- Sits on a servo motor's shaft and drives the wheel that rolls a robot's wrist.
- Datum: the motor's flange face; distances run along the shaft.
- Motor shaft: 24 mm, with a collar at 7 and its end at 40. It has an 8 mm key to DIN 6885 and an M8 thread in the end for a 28 mm washer.
- Wheel: module 2, 80 teeth, 110 mm away, with teeth from 87 to 107.
- A fixed 12 mm pin points at the motor from the far wall. It carries a 6201 bearing (12 x 32 x 10) at 98 to 108.
- Another wheel turns 38 mm from this shaft's axis, between 55 and 73.
- Torque: 9.5 N m steady, 30 N m peak, both ways, at up to 4,000 rpm.
- Enclosed in grease. The motor comes off with the pinion on it.
- 300 a year.

The teeth start 46 mm beyond the end of the motor's shaft, so the pinion is mostly a long hub. At 110 mm from an 80-tooth wheel it gets 30 teeth. Peak torque then pushes with 30 / 0.030 = 1 kN, about 97 mm from the flange. Left overhung, that would bend the motor's shaft and spoil the mesh.

So the nose is bored for the 6201 bearing, tight on its outer ring. The bearing slides off the fixed pin when the motor is pulled.

The hub is 42 mm across. That clears the passing wheel by 17 mm, and it lies below the tooth roots, so the hob runs out freely. Inside, the 24 mm bore stops at 42 and widens to 29, which lets the washer and its screw in from the front.

The teeth are 22 mm wide and overlap the wheel by 1 mm each side. The steel is 16MnCr5, turned, broached for the key, hobbed and case-hardened. Hardening distorts the bores, so the 24 mm bore and the bearing's seat are ground last.

The keyway runs on past the shaft to the bearing's seat at 98, so that the broach can pass right through. Its floor is 15.3 mm from the axis, but the bore beyond 42 has a radius of only 14.5 mm: if the keyway stopped at 42, 0.8 mm of metal would stand in the broach's way. Its corners lie 15.8 mm from the axis, just inside the seat's 16 mm, and leave 5 mm of hub round them.

The model, in build123d:

```python
"""Roll pinion."""

import math
from collections import namedtuple
from build123d import *

TIGHT = 0.012
FREE = 0.015
BACKLASH = 0.12  # off each tooth
KEYS = {8: (7, 4, 3.3), 10: (8, 5, 3.3)}  # DIN 6885, by width: height, in the shaft, in the hub
WAYS = {"+x": (1, 0, 0), "-x": (-1, 0, 0), "+y": (0, 1, 0), "-y": (0, -1, 0), "+z": (0, 0, 1), "-z": (0, 0, -1)}
Teeth = namedtuple("Teeth", "module count start end")
Keyway = namedtuple("Keyway", "width d start end")


def point(axis, u, v, level):
    """u and v are the other two coordinates, in the order x, y, z."""
    return {"x": (level, u, v), "y": (u, level, v), "z": (u, v, level)}[axis[-1]]


def polar(radius, angle, centre=(0, 0)):
    return (centre[0] + radius * math.cos(math.radians(angle)), centre[1] + radius * math.sin(math.radians(angle)))


def both(size):
    return (-size, size)


def outline(points):
    """A face through (u, v); a third number rounds that corner, or chamfers it if negative."""
    with BuildSketch() as shape:
        Polygon(*[p[:2] for p in points], align=None)
        for u, v, size in (p for p in points if len(p) == 3):
            corner = shape.vertices().sort_by_distance((u, v, 0))[0]
            fillet(corner, size) if size > 0 else chamfer(corner, -size)
    return shape.sketch


def oblong(us, vs, corner=0):
    return outline([(u, v, corner) if corner else (u, v) for u, v in ((us[0], vs[0]), (us[1], vs[0]), (us[1], vs[1]), (us[0], vs[1]))])


def plane_at(axis, level):
    return {"x": Plane.YZ.offset(level), "y": Plane.XZ.offset(-level), "z": Plane.XY.offset(level)}[axis[-1]]


def prism(axis, shape, start, end, edges=(0, 0), taper=0, true_at=None, mode=Mode.ADD):
    """Extrudes a sketch along an axis; edges are the radii round its two ends. With a taper, it has the sketch's size at the start, or at true_at."""
    plane = plane_at(axis, start)
    way = Axis((0, 0, 0), Vector(WAYS["+" + axis]) * math.copysign(1, end - start))
    with BuildPart() as solid:
        extrude(plane * shape, amount=abs(end - start), dir=way.direction)
        if taper:
            draft(solid.faces().sort_by(way)[1:-1], Plane(point(axis, 0, 0, start if true_at is None else true_at), z_dir=way.direction), taper)
        for side, radius in zip((0, -1), edges):
            if radius:
                fillet(solid.faces().sort_by(way)[side].edges(), radius)
    add(solid.part, mode=mode)


def turned(profile, axis="z", at=(0, 0), mode=Mode.ADD):
    """Revolves a profile of (radius, level) about an axis through at."""
    with BuildPart() as solid:
        revolve(Plane.XZ * outline(profile), axis=Axis.Z)
    add(Plane(point(axis, *at, 0), z_dir=WAYS["+" + axis]).location * solid.part, mode=mode)


def flank(module, count, pressure=20, backlash=BACKLASH):
    """(radius, half the tooth's angle) up one flank of an involute tooth."""
    pitch = module * count / 2
    base, root, tip = pitch * math.cos(math.radians(pressure)), pitch - 1.25 * module, pitch + 1.05 * module

    def involute(r):
        angle = math.acos(min(base / r, 1))
        return math.tan(angle) - angle

    half = (math.pi * module / 2 - backlash) / (2 * pitch) + involute(pitch)
    first = max(base, root)
    radii = [first + (tip - first) * share for share in (0, 0.1, 0.3, 0.6, 1)]
    return [(r, half - involute(r)) for r in [root] * (root < base) + radii]


def tip_radius(teeth):
    return teeth.module * (teeth.count / 2 + 1)


def hobbed(teeth, **form):
    """Takes away the gaps that the hob cuts; the first tooth points along +x."""
    side = flank(teeth.module, teeth.count, **form)
    near, far = ([polar(r, middle + way * math.degrees(half)) for r, half in side] for middle, way in ((0, 1), (360 / teeth.count, -1)))
    with BuildSketch(mode=Mode.PRIVATE) as gap:
        with BuildLine():
            for run in (near, far):
                Spline(*run[-5:])
                if len(run) > 5:
                    Line(run[0], run[1])
            ThreePointArc(near[0], polar(side[0][0], 180 / teeth.count), far[0])
            Polyline(near[-1], polar(side[-1][0] + teeth.module, 180 / teeth.count), far[-1])
        make_face()
    with BuildSketch(mode=Mode.PRIVATE) as gaps:
        with PolarLocations(0, teeth.count):
            add(gap.sketch)
    prism("z", gaps.sketch, teeth.start, teeth.end, mode=Mode.SUBTRACT)


def spur_gear(profile, teeth):
    turned(profile)
    hobbed(teeth)


def hub_keyway(way):
    prism("z", oblong((0, way.d / 2 + KEYS[way.width][2]), both(way.width / 2)), way.start, way.end, mode=Mode.SUBTRACT)


Motor = namedtuple("Motor", "side flange stator brake length encoder spigot bolts bolt shaft reach collar key end_screw socket_at")
WRIST_MOTOR = Motor(130, 13, 140, 186, 250, 92, 110, 145, 8, 24, 40, 7, Keyway(8, 24, 11, 36), 8, 164)
BEARINGS = {"6001": (12, 28, 8), "6201": (12, 32, 10), "6003": (17, 35, 10), "6903": (17, 30, 7), "6806": (30, 42, 7), "6006": (30, 55, 13),
            "6008": (40, 68, 15), "6810": (50, 65, 7), "6811": (55, 72, 9), "6915": (75, 105, 16)}  # bore, outside, width
WASHERS = {5: (18, 2), 6: (22, 2), 8: (28, 3), 12: (44, 4)}  # DIN 440, on the shafts' ends: outside, thickness


def pinion_profile(motor, teeth, hub, bearing=None):
    """In the motor's coordinates: it stops on the shaft's collar, its end washer lies in a counterbore, and its nose may hold a bearing."""
    bore, pocket, floor, tip = motor.shaft / 2, WASHERS[motor.end_screw][0] / 2 + 1, motor.reach + 2, tip_radius(teeth)
    inside = [(pocket, teeth.end, -0.5), (pocket, floor), (bore, floor)] if teeth.end > floor else [(bore, floor, -0.5)]
    if bearing:
        seat, depth = housing(bearing, -TIGHT), teeth.end - BEARINGS[bearing][2]
        inside[:1] = [(seat, teeth.end, -0.5), (seat, depth), (pocket - 0.5, depth)]
        inside[3] = (pocket - 0.5, floor)
    return [(bore, motor.collar, -0.5), (hub / 2, motor.collar, -1), (hub / 2, teeth.start), (tip, teeth.start), (tip, teeth.end), *inside]


def pinion_keyway(motor, teeth, bearing=None):
    """It runs on to the bearing's seat, or through the nose, to let the broach out."""
    return Keyway(motor.key.width, motor.shaft, motor.collar, teeth.end - (BEARINGS[bearing][2] if bearing else 0))


def pinion(motor, teeth, hub, bearing=None):
    with BuildPart() as gear:
        spur_gear(pinion_profile(motor, teeth, hub, bearing), teeth)
        hub_keyway(pinion_keyway(motor, teeth, bearing))
    return gear.part


MOTOR_PLATE = 143
WHEEL_TEETH = {4: Teeth(2, 80, 230, 250), 5: Teeth(2, 70, 198, 216), 6: Teeth(2, 52, 166, 184)}
PINION_TEETH = {k: Teeth(2, count, WHEEL_TEETH[k].start - 1 - MOTOR_PLATE, WHEEL_TEETH[k].end + 1 - MOTOR_PLATE) for k, count in ((4, 30), (5, 40), (6, 36))}
WRIST_PINIONS = {k: (WRIST_MOTOR, teeth, 42, "6201" if k == 4 else None) for k, teeth in PINION_TEETH.items()}


def housing(name, play=FREE):
    return (BEARINGS[name][1] + play) / 2


result = pinion(*WRIST_PINIONS[4])
```
